A nut holds the thrust disc on the lower end of a levitated shaft that turns at 33,000 rpm, against a downward pull of up to 1,500 N. Taking the disc's underside as datum, the shaft has an M10 × 1 thread from +3 to −5 mm and a plain end, 8.4 mm across, to −10; the disc's 14 mm bore is free up to +5.5, and a magnet of 32 mm bore surrounds the nut. Two inductive sensors look up from −16 mm, one on the axis for height and one 11.5 mm off it for speed, and need steel 1 mm away. It must come off for overhaul and go back without upsetting the balance. Yearly number: 400.

The nut is also the sensors' target, so its lower end is closed, a flat steel face at −15 mm. It is turned from 42CrMo4, 28 mm across, which leaves 2 mm to the magnet.

Two flats, 19 mm apart on the lower half, take the spanner. They also cut away the rim where the outer sensor looks, which gives two pulses a turn. On top a spigot, 13.98 mm across and 3 mm long, centres the nut in the disc, so it returns to the same place after overhaul.

Eight millimetres of thread engage; 1,500 N shears the nut's thread with only 1,500 / (π × 10 × 8 × 0.75) = 8 MPa. Loosening matters more. Two M4 set screws, opposite each other for balance, press on the shaft's plain end and leave the thread unmarked.

CAD program (CadQuery, mm):

```python
"""Shaft nut. Its closed end is the axial probe's target; its flats take the spanner and give the speed probe two pulses a turn.
Z = 0 is the closed lower face; the disc's underside, the brief's datum, lies at Z = 15."""

import cadquery as cq

EDGE = 0.3
SHAFT_R = 14
DISC_BORE_R = 7
NUT_THREAD = (10, 1)
NUT_H = 15
NUT_DEPTH = 11.5
NUT_FLATS = 19
NUT_SPIGOT = 3
LOCK_THREAD = 4
LOCK_H = 7

spigot_r = DISC_BORE_R - 0.01  # centres it in the thrust disc

nut = (
    cq.Workplane("XY")
    .circle(SHAFT_R)
    .extrude(NUT_H)
    .edges("%CIRCLE")
    .chamfer(EDGE)
    .faces(">Z")
    .workplane()
    .circle(spigot_r)
    .extrude(NUT_SPIGOT)
    .faces(">Z")
    .edges()
    .chamfer(EDGE)
    .faces(">Z")
    .workplane()
    .hole(NUT_THREAD[0], NUT_SPIGOT + NUT_DEPTH)
)

# lock screw holes, one on each side of the bore
locks = (
    cq.Workplane("XZ", origin=(0, 0, LOCK_H))
    .circle(LOCK_THREAD / 2)
    .extrude(SHAFT_R, both=True)
)

# spanner flats
flats = (
    cq.Workplane("XY")
    .pushPoints([(-(NUT_FLATS + 10) / 2, 0), ((NUT_FLATS + 10) / 2, 0)])
    .rect(10, 2 * SHAFT_R)
    .extrude(NUT_H / 2)
)

result = nut.cut(locks).cut(flats)
```
